On a robot's wrist, this part joins the pitch reducer to a rotating gripper below and a camera mast above. x starts at the reducer's output face, y and z at its axis, with z up the mast.

The output is 48 mm across, with four M4 threads on a 38 mm circle at 45°; a cable comes through its middle. The joint's fixed housing, 68.5 mm across, ends at x −4. The gripper's spindle, at x 32, y 0, runs in two 35 × 47 × 7 bearings with outer faces at z −17 and −38. Its 22 mm motor stands at x 44.7, y 34.8, face at z −34, with an 8 mm pilot and two M2.5 threads 8 mm to either side along x. Two cameras with 16 mm barrels look down at (x, y) 18, −41 and −11, 58. The mast's foot sits at z 45 on M4 screws at x −7 and 2.5, y ±24. A gear cover closes the underside, on M3 screws at (x, y) 4, −23, 55, −23 and 8, 40; a side lid lies at x 61, on M3 screws at y ±19, z −27.5.

The gripper lifts 60 N; the mast takes 100 N along x at z 449. It works outdoors; 100 a year.

Two loads meet at the reducer, so the part is an L: an upright plate on the output, and a thick block at its foot for the spindle. I mill it from one 6061 billet.

The mast's knock governs the 9 mm plate. At the upper screws, the 2 mm deep pilot and two holes leave a section modulus of about 410 mm³, so 100 N × 436 mm = 43.6 Nm gives 106 MPa. A ledge 10 mm deep at the top widens it for the mast's four screws.

The output's two lower screws sit 3.57 mm above the block's top. Over a flat top a 7 mm cap head would have only 0.07 mm of room, and a knurled head, which may measure 7.22 mm, would foul it. So a groove 0.5 mm deep runs along the plate's foot from y −19 to 19, and leaves a knurled head about 0.45 mm. It is 10 mm wide, so that an 8 mm cutter can reach down past the plate to mill it.

The block is 21 mm high, just the distance over the two bearings. The upper seat is a press fit. The groove crosses its mouth, so its lead-in is 1 mm deep, and half of that is left in the groove. The lower one is bored 47.01, so that its bearing can come on the spindle and slide in. A 44 mm bore between them forms the shoulders.

The motor stands in a pocket with a 4 mm floor. Both cameras have plain 16.2 ports in ears beside the block.

The model, in CadQuery:

```python
"""Wrist bracket."""

from math import cos, radians, sin
import cadquery as cq

PORT_D = 16.2

WRIST_OUT_D, WRIST_OUT_CIRCLE, WRIST_OUT_COUNT = 48, 38, 4
ROLL_X = 32
ROLL_MODULE = 1
ROLL_GEAR = 50
ROLL_PINION = 24
ROLL_MOTOR_ANGLE = 70
ROLL_CENTRES = ROLL_MODULE * (ROLL_GEAR + ROLL_PINION) / 2
ROLL_MOTOR_AT = (ROLL_X + ROLL_CENTRES * cos(radians(ROLL_MOTOR_ANGLE)), ROLL_CENTRES * sin(radians(ROLL_MOTOR_ANGLE)))
ROLL_SEAT_D = 47.01  # the lower 61807 comes pressed on the spindle, and slides into its seat
WRIST_SIDE, WRIST_REAR, WRIST_FRONT, BOSS_LOW, BOSS_TOP, WRIST_TOP = 61, -29, 51, -38, -17, 45
WRIST_CAMERA_AT, SOCKET_SCREWS = (18, -41), [(x, y) for x in (-7, 2.5) for y in (-24, 24)]
SIDE_CAMERA_AT = (-11, 58)
GEAR_COVER_SCREWS, WRIST_COVER_SCREWS = [(4, -23), (55, -23), (8, 40)], [(-19, -27.5), (19, -27.5)]
PITCH = {2.5: 0.45, 3: 0.5, 4: 0.7, 5: 0.8, 6: 1, 8: 1.25}
CLEAR = {2.5: 2.9, 3: 3.4, 4: 4.5, 5: 5.5, 6: 6.6, 8: 9}
TIGHT = 0.02  # the upper bearing's seat is bored so much under size
CENTRE = [(0, 0)]
ALONG_X = "YZ"


def polar(r, angle):
    return r * cos(radians(angle)), r * sin(radians(angle))


def circle_of(count, diameter, start=0):
    return [polar(diameter / 2, start + 360 * k / count) for k in range(count)]


def pad(corners, z0, z1):
    """A plate through corners (x, y) or (x, y, radius)."""
    plate = cq.Workplane("XY", origin=(0, 0, z0)).polyline([c[:2] for c in corners]).close().extrude(z1 - z0)
    for x, y, *radius in corners:
        if radius:
            plate = plate.edges(cq.selectors.NearestToPointSelector((x, y, (z0 + z1) / 2))).fillet(radius[0])
    return plate


def block(x0, x1, y0, y1, z0, z1):
    return cq.Workplane("XY").box(x1 - x0, y1 - y0, z1 - z0, centered=False).translate((x0, y0, z0))


def turn(profile, at=CENTRE, on="XY"):
    """Revolves a closed profile of (diameter, z) about each of the points."""
    points = [(d / 2, z) for d, z in profile]
    ring = cq.Workplane("XZ").polyline(points).close().revolve(360, (0, 0, 0), (0, 1, 0)).val()
    return cq.Workplane(on).pushPoints(at).eachpoint(lambda loc: ring.moved(loc), True)


def hole(d, z0, z1, at=CENTRE, on="XY"):
    return cq.Workplane(on).workplane(offset=z0).pushPoints(at).circle(d / 2).extrude(z1 - z0)


def seat(d, mouth, floor, at=CENTRE, on="XY", lead=0.5):
    """A bore with a lead-in chamfer."""
    way = 1 if floor > mouth else -1
    return turn([(0, mouth), (d + 2 * lead, mouth), (d, mouth + way * lead), (d, floor), (0, floor)], at, on)


def tapped(m, mouth, end, at=CENTRE, on="XY"):
    """A blind thread, with the core hole running on under it."""
    way, core = 1 if end > mouth else -1, m - PITCH[m]
    under = end + way * 2.5 * PITCH[m]
    return turn([(0, mouth), (m, mouth), (m, end), (core, end), (core, under), (0, under + way * 0.18 * core)], at, on)


def countersink(m, mouth, end, at=CENTRE, on="XY"):
    way, head = 1 if end > mouth else -1, 2.24 * m
    return turn([(0, mouth), (head, mouth), (CLEAR[m], mouth + way * (head - CLEAR[m]) / 2), (CLEAR[m], end), (0, end)], at, on)


def output_screws():
    return circle_of(WRIST_OUT_COUNT, WRIST_OUT_CIRCLE, 45)


def roll_motor_screws():
    return [(ROLL_MOTOR_AT[0] + x, ROLL_MOTOR_AT[1] + y) for x, y in circle_of(2, 16)]


x, y = WRIST_CAMERA_AT
rear_ear = (x - 12, WRIST_REAR, 4.2), (x - 12, y - 12, 8), (x + 12, y - 12, 8), (x + 12, WRIST_REAR, 4.2)
x, y = SIDE_CAMERA_AT
side_ear = (x + 12, WRIST_FRONT, 4.2), (x + 12, y + 12, 8), (x - 12, y + 12, 8), (x - 12, y - 12, 8), (-2, y - 12, 4.2)
corners = [(-2, WRIST_REAR), *rear_ear, (WRIST_SIDE, WRIST_REAR, 5), (WRIST_SIDE, WRIST_FRONT, 5), *side_ear]
roll = [(ROLL_X, 0)]

result = (
    pad(corners, BOSS_LOW, BOSS_TOP)
    .union(block(-2, 7, WRIST_REAR, -WRIST_REAR, BOSS_TOP, WRIST_TOP))
    .union(block(-12, -2, WRIST_REAR, -WRIST_REAR, WRIST_TOP - 10, WRIST_TOP))
    # room for the heads of the output's lower screws
    .cut(block(7, 17, -19, 19, BOSS_TOP - 0.5, BOSS_TOP).edges("|Z").fillet(4.2))
    # 61807 seats; the groove takes half of this one's lead-in
    .cut(seat(47 - TIGHT, BOSS_TOP, BOSS_TOP - 7, roll, lead=1))
    .cut(seat(ROLL_SEAT_D, BOSS_LOW, BOSS_LOW + 7, roll))
    .cut(hole(44, BOSS_LOW, BOSS_TOP, roll))
    .cut(seat(22.2, BOSS_TOP, BOSS_LOW + 4, [ROLL_MOTOR_AT]))
    .cut(hole(8, BOSS_LOW, BOSS_LOW + 4, [ROLL_MOTOR_AT]))
    .cut(countersink(2.5, BOSS_LOW, BOSS_LOW + 4, roll_motor_screws()))
    .cut(hole(PORT_D, BOSS_LOW, BOSS_TOP, [WRIST_CAMERA_AT, SIDE_CAMERA_AT]))
    .cut(tapped(3, BOSS_LOW, BOSS_LOW + 7, GEAR_COVER_SCREWS))
    .cut(tapped(4, WRIST_TOP, WRIST_TOP - 7.2, SOCKET_SCREWS))
    .cut(seat(WRIST_OUT_D, -2, 0, on=ALONG_X))
    .cut(hole(20, 0, 7, on=ALONG_X))
    .cut(hole(CLEAR[4], 0, 7, output_screws(), ALONG_X))
    .cut(tapped(3, WRIST_SIDE, WRIST_SIDE - 6, WRIST_COVER_SCREWS, ALONG_X))
)
```
